- Datum: a stepper stator's rear face and axis, x towards the lead exit.
- Job: insulate eight coils from the rear half of the iron, keep the wires between coils in order, and carry a connection board.
- Iron: stems 3 mm wide, 45° apart; slot backs on octagon flats 15.6 mm out; shoe backs 12.75 mm out at the stem. The stack is at least 15.75 mm long and shared with an insulator from the far end.
- Coils: ten layers of 0.28 mm wire, 1.4 mm along the stem, needle-wound from the bore. Nothing may stand over the slots.
- Wires between coils pass outside them, at the sides away from the leads.
- Board: 0.8 mm thick, underside 4 mm above the stack, 1.1 mm holes at x = 14.5, y = ±7.6. It is fitted after winding and must stay put without loose fasteners.
- Cap: 6.8 mm of height; sides 16.2 mm out.
- About 110 °C at the coils; 20,000 a year.

Insulation, wire guide and board mount share one PA6 moulding, in a heat-stabilised grade for the coils' 110 °C. Slot liners 7.7 mm long, bridges 0.7 mm high over the stems, and a wall and lips 3.5 mm high hold the ten layers of wire.

The needle works over the slots, so everything else stands on the outer wall or beyond it. Six tabs, 1.5 mm wide and rising to 4.4 mm, stand in pairs on the three sides away from the leads. The wires between coils run behind them, out of the needle's reach.

Two posts 1.6 mm across, at x = 14.5 and y = ±7.6, carry the board at 4 mm, and a tab 4 mm wide supports its middle. Pins of 1 mm pass through the board's holes and are staked into heads 1.7 mm across, which saves screws in a place with no room for them. Wall, tabs and posts have 0.5° of draft.

The model, in CadQuery:

```python
"""Rear insulator. The insulator of the stack's far end, with tabs on its wall and two posts added. The pins are shown as staked over the board; they are moulded straight, 1.96 mm long, so set staked to False for the mould. Nothing stands over the slots."""

import math
import cadquery as cq

SHEET = 0.5
STATOR_SHEETS = 32
STACK_LEN = STATOR_SHEETS * SHEET  # within half a sheet
POLES = 8
POLE_STEP = 360 / POLES
ROTOR_TEETH = 50
TOOTH_STEP = 360 / ROTOR_TEETH
POLE_TEETH = 6
TOOTH_W = 0.45  # at the tip
ROTOR_D = 22
AIR_GAP = 0.07  # 0.01 is left in a hot motor when every play and run-out lies one way
BORE_D = ROTOR_D + 2 * AIR_GAP  # honed to H6 in the stack
STEM_W = 3
SHOE_BACK = 12.75  # from the axis to where the stem meets its shoe; the iron behind each groove is wider than the teeth that it feeds
SHOE_TIP = 1.5  # thickness of the shoe at the slot's mouth
YOKE_FLAT = 15.6  # from the axis to the back of the slots
MOULD_DRAFT = 0.5
LINER, LINER_PLAY = 0.7, 0.1  # wall of the slot liners, and their play in the slots
LINER_R = 0.3
LINER_LEN = STACK_LEN / 2 - 0.3  # the two insulators don't meet in a short stack
BRIDGE_H, BRIDGE_R = 0.7, 0.6  # over the end of each stem
LIP_T, LIP_W = 0.8, 7.6  # keeps the coil off the rotor
WIRE_D = 0.28
LAYERS = 10
COIL_BUILD = LAYERS * WIRE_D
COIL_W = STEM_W + 2 * (LINER + LINER_PLAY)
WALL_H = BRIDGE_H + COIL_BUILD
WALL_OUT = YOKE_FLAT - LINER_PLAY
HOOK_W, HOOK_AT, HOOK_H = 1.5, 4.75, 4.4  # tabs on the wall, behind the needle's reach: the crossovers lie behind them, and the wire ends are tied off on them
HOOK_SIDES = (90, 180, 270)
REST_W = 4  # a tab under the middle of the board
POST_D, POST_AT, POST_H = 1.6, (14.5, 7.6), 4  # two posts outside the wall carry the board
STAKE_D, STAKE_HEAD_D, STAKE_HEAD_H = 1, 1.7, 0.4
BOARD_T = 0.8
BOARD_TOP = POST_H + BOARD_T


def polar(radius, angle):
    return radius * math.cos(math.radians(angle)), radius * math.sin(math.radians(angle))


def turned(point, angle):
    x, y = point
    c, s = polar(1, angle)
    return x * c - y * s, x * s + y * c


def slope(angle):
    return math.tan(math.radians(angle))


def octagon(flat):
    """Corners of an octagon square to the poles, flat from the axis to each side."""
    radius = flat / math.cos(math.radians(POLE_STEP / 2))
    return [polar(radius, (i + 0.5) * POLE_STEP) for i in range(POLES)]


SHOE_HALF = (POLE_TEETH - 1) / 2 * TOOTH_STEP + math.degrees(TOOTH_W / BORE_D)
SHOE_EDGE = polar(BORE_D / 2, SHOE_HALF)
SHOE_HEEL = tuple(a + b for a, b in zip(SHOE_EDGE, polar(SHOE_TIP, POLE_STEP / 2)))
SHOE_SLOPE = (SHOE_BACK - SHOE_HEEL[0]) / (SHOE_HEEL[1] - STEM_W / 2)
STAKES = [(POST_AT[0], side * POST_AT[1]) for side in (1, -1)]


def behind_shoe(y, inset):
    """The point at y on a line that lies inset behind the shoe of the pole on the x axis."""
    return SHOE_BACK + inset * math.hypot(1, SHOE_SLOPE) - (y - STEM_W / 2) * SHOE_SLOPE, y


def slot_side(inset):
    """Corners of the slot beside the pole on the x axis, inset from the iron: the stem's two roots, then the slot's back corner."""
    side, back = STEM_W / 2 + inset, YOKE_FLAT - inset
    return [behind_shoe(side, inset), (back, side), (back, back * slope(POLE_STEP / 2))]


def across_slot(points):
    """Half a slot's corners, continued by their mirror images at the next pole."""
    return points + [turned((x, -y), POLE_STEP) for x, y in points[-2::-1]]


def liner_outline():
    """One slot's liner, open toward the rotor."""
    iron, wire = (across_slot([behind_shoe(LIP_W / 2, inset), *slot_side(inset)]) for inset in (LINER_PLAY, LINER_PLAY + LINER))
    return iron + wire[::-1]


def lip_outline():
    back = LINER_PLAY + LINER
    front = back - LIP_T
    half = [behind_shoe(COIL_W / 2, back), behind_shoe(LIP_W / 2, back), behind_shoe(LIP_W / 2, front), behind_shoe(COIL_W / 2, front)]
    return half + [(x, -y) for x, y in half[::-1]]


def rounded(corners, inset, z):
    """A counterclockwise outline at height z, its corners rounded by LINER_R and its sides then moved inward by inset."""
    points = [cq.Vector(x, y, z) for x, y in corners]
    inward = [cq.Vector(0, 0, 1).cross(end - start).normalized() for start, end in zip(points, points[1:] + points[:1])]
    arcs = []
    for i, point in enumerate(points):
        before, after = inward[i - 1], inward[i]
        radius = math.copysign(LINER_R, before.cross(after).z)  # negative in a hollow corner
        middle = before + after
        center = point + middle * (radius / (1 + before.dot(after)))
        arcs.append([center - normal * (radius - inset) for normal in (before, middle.normalized(), after)])
    edges = []
    for arc, following in zip(arcs, arcs[1:] + arcs[:1]):
        edges.append(cq.Edge.makeThreePointArc(*arc))
        edges.append(cq.Edge.makeLine(arc[2], following[0]))
    return cq.Wire.assembleEdges(edges)


def drafted(corners, height, angle=MOULD_DRAFT):
    """A wall that rises from z = 0 (or hangs, if height is negative) with the mould's draft on every face."""
    ends = [rounded(corners, 0, 0), rounded(corners, abs(height) * slope(angle), height)]
    return cq.Workplane(obj=cq.Solid.makeLoft(ends, True))


def wall_tab(y, width, height):
    """A length of the wall on the x axis, carried up to that height."""
    return (
        cq.Workplane("XY")
        .center(WALL_OUT - LINER / 2, y)
        .rect(LINER, width)
        .extrude(height, taper=MOULD_DRAFT)
    )


def make_front_insulator():
    """z = 0 lies on the stack; the liners hang into the slots, the wall and lips hold the coils' ends."""
    insulator = drafted(octagon(WALL_OUT), WALL_H).cut(drafted(octagon(WALL_OUT - LINER), WALL_H, -MOULD_DRAFT))
    bridge = (
        cq.Workplane("XY")
        .box(YOKE_FLAT - SHOE_BACK - LINER / 2, COIL_W, BRIDGE_H, centered=(False, True, False))
        .edges("|X and >Z")
        .fillet(BRIDGE_R)
        .translate((SHOE_BACK, 0, 0))
    )
    lip = drafted(lip_outline(), WALL_H)
    liner = drafted(liner_outline(), -LINER_LEN)
    for i in range(POLES):
        for part in (bridge, lip, liner):
            insulator = insulator.union(part.rotate((0, 0, 0), (0, 0, 1), i * POLE_STEP))
    return insulator


staked = True

head = STAKE_HEAD_H * (STAKE_HEAD_D / STAKE_D) ** 2
insulator = make_front_insulator()
for angle in HOOK_SIDES:
    for side in (1, -1):
        hook = wall_tab(side * HOOK_AT, HOOK_W, HOOK_H)
        insulator = insulator.union(hook.rotate((0, 0, 0), (0, 0, 1), angle))
insulator = insulator.union(wall_tab(0, REST_W, POST_H))

posts = cq.Workplane("XY").pushPoints(STAKES).circle(POST_D / 2).extrude(POST_H, taper=MOULD_DRAFT)
pins = (
    cq.Workplane("XY", origin=(0, 0, POST_H))
    .pushPoints(STAKES)
    .circle(STAKE_D / 2)
    .extrude(BOARD_T if staked else BOARD_T + head)
)
insulator = insulator.union(posts).union(pins)
if staked:
    heads = (
        cq.Workplane("XY", origin=(0, 0, BOARD_TOP))
        .pushPoints(STAKES)
        .circle(STAKE_HEAD_D / 2)
        .extrude(STAKE_HEAD_H)
    )
    insulator = insulator.union(heads)

result = insulator
```
